- The visible push surface that frees the dust bin at the rear edge of a floor robot.
- Datum: robot centre on the floor; y forward, z up.
- It sits in a notch in the white top shell. The notch's sides run from (±33.5, −162) to (±28.5, −130), its front edge is an arc of radius 137 with 9 mm corners, and the body's rim has radius 157.6 from z 66 to 70 and rounds in above that, to 153.9 at z 74.4. The top surface round it is at about z 75.
- Lever beneath: flat top at z 66, two 2.2 mm tapping screws from below at (±6.5, −147), reaching z 70.5.
- Lever and cap swing down 5° about a pivot at y −106, z 64.6. The bin's cover lies below at z 61.5 and may end the swing.
- A thumb presses with about 6 N, daily.
- It should stand out from the shell with a metallic look.

The cap fills its notch with 0.5 mm of gap at the sides and front, enough for the 5° swing. Its rear follows the rim 0.3 mm inside it up to z 70. Above z 72, where the rim rounds in, the cap stands proud of it, by 1.1 mm at z 73.5. Its top at z 74.8 is level with the surface ahead of it.

It is an ABS shell, because ABS takes a metallic lacquer well. The top is 2 mm thick and the sides about 1.8 mm, hollow below. A solid block 9 mm high would sink and show it through the lacquer. The upper edge is rounded to 1.3 mm for the thumb, and inside corners have 1 mm.

Two bosses hang from the top to the lever's face, with 1.8 mm pilots over the full 6.8 mm, so no screw shows.

The rear rim of the skirt ends at z 66. After 5°, 51 mm from the pivot, it has dropped 4.5 mm and lands on the bin's cover. Of any harder push at the screws, 41 mm from the pivot, 41/51 or four fifths then goes into the cover, and a fifth through the lever to its pivot.

CAD program (CadQuery, mm):

```python
"""Latch cap."""

import math
import cadquery as cq

WALL = 2
DRAFT = 0.6
ROUND = WALL / 2  # inside corners between walls; the roots of ribs have half of it
PILOT = {2: 1.6, 2.2: 1.8, 2.9: 2.35}
BOSS = {2: 4.4, 2.2: 4.6, 2.9: 6}
SIDES = (1, -1)  # right, left
BODY_R = 158
NOTCH_R, NOTCH_SIDE, NOTCH_CORNER = 137, ((33.5, -162), (28.5, -130)), 9
CAP_FOOT, CAP_TOP, CAP_SCREW = 66, 74.8, (6.5, -147)


def paired(*points):
    return [(side * x, y) for side in SIDES for x, y in points]


def disc(d, height, draft=DRAFT, centre=(0, 0)):
    """A round prism on the cap's foot, narrowing by the draft."""
    inset = height * math.tan(math.radians(draft))
    return cq.Workplane(
        obj=cq.Solid.makeCone(d / 2, d / 2 - inset, height, cq.Vector(*centre, CAP_FOOT))
    )


def notch(play=0, inset=0):
    """The latch's place in the rear edge, drawn in by play, with its walls moved in by inset."""
    (x0, y0), (x1, y1) = NOTCH_SIDE
    shift = play + inset * math.hypot(x0 - x1, y1 - y0) / (y1 - y0)
    return (
        cq.Sketch()
        .polygon(
            [
                (shift - x0, y0),
                (x0 - shift, y0),
                (x1 - shift, y1),
                (shift - x1, y1),
                (shift - x0, y0),
            ]
        )
        .circle(NOTCH_R + play + inset, mode="s")
        .vertices(">Y")
        .fillet(NOTCH_CORNER - play - inset)
        .reset()
    )


def notch_prism(play, d, height):
    """The notch within a disc, drawn up from the cap's foot and narrowing by the draft."""
    inset = height * math.tan(math.radians(DRAFT))
    return (
        cq.Workplane("XY", origin=(0, 0, CAP_FOOT))
        .placeSketch(notch(play), notch(play, inset).moved(cq.Location((0, 0, height))))
        .loft(ruled=True)
        .intersect(disc(d, height))
    )


outside = BODY_R - 0.7
roof = CAP_TOP - WALL
depth = roof - CAP_FOOT

cap = notch_prism(0.5, 2 * outside, CAP_TOP - CAP_FOOT).faces(">Z").edges().fillet(1.3)

# the hollow, rounded along its roof and in its two sharp rear corners
hollow = (
    notch_prism(2.3, 2 * outside - 3.6, depth)
    .edges()
    .filter(
        lambda e: e.Center().z > roof - 0.01
        or (e.Center().z > CAP_FOOT + 1 and e.Center().y < -150)
    )
    .fillet(ROUND)
)
cap = cap.cut(hollow)

# bosses for tapping screws: they widen from the mouth to the foot
for point in paired(CAP_SCREW):
    cap = cap.union(disc(BOSS[2.2], depth, -DRAFT, point))
    cap = cap.cut(disc(PILOT[2.2], depth, DRAFT, point))

# the roots of the bosses and the ends of the pilot holes
cap = cap.edges(
    cq.selectors.BoxSelector((-10, -150, roof - 0.01), (10, -144, roof + 0.01))
).fillet(ROUND / 2)

result = cap
```
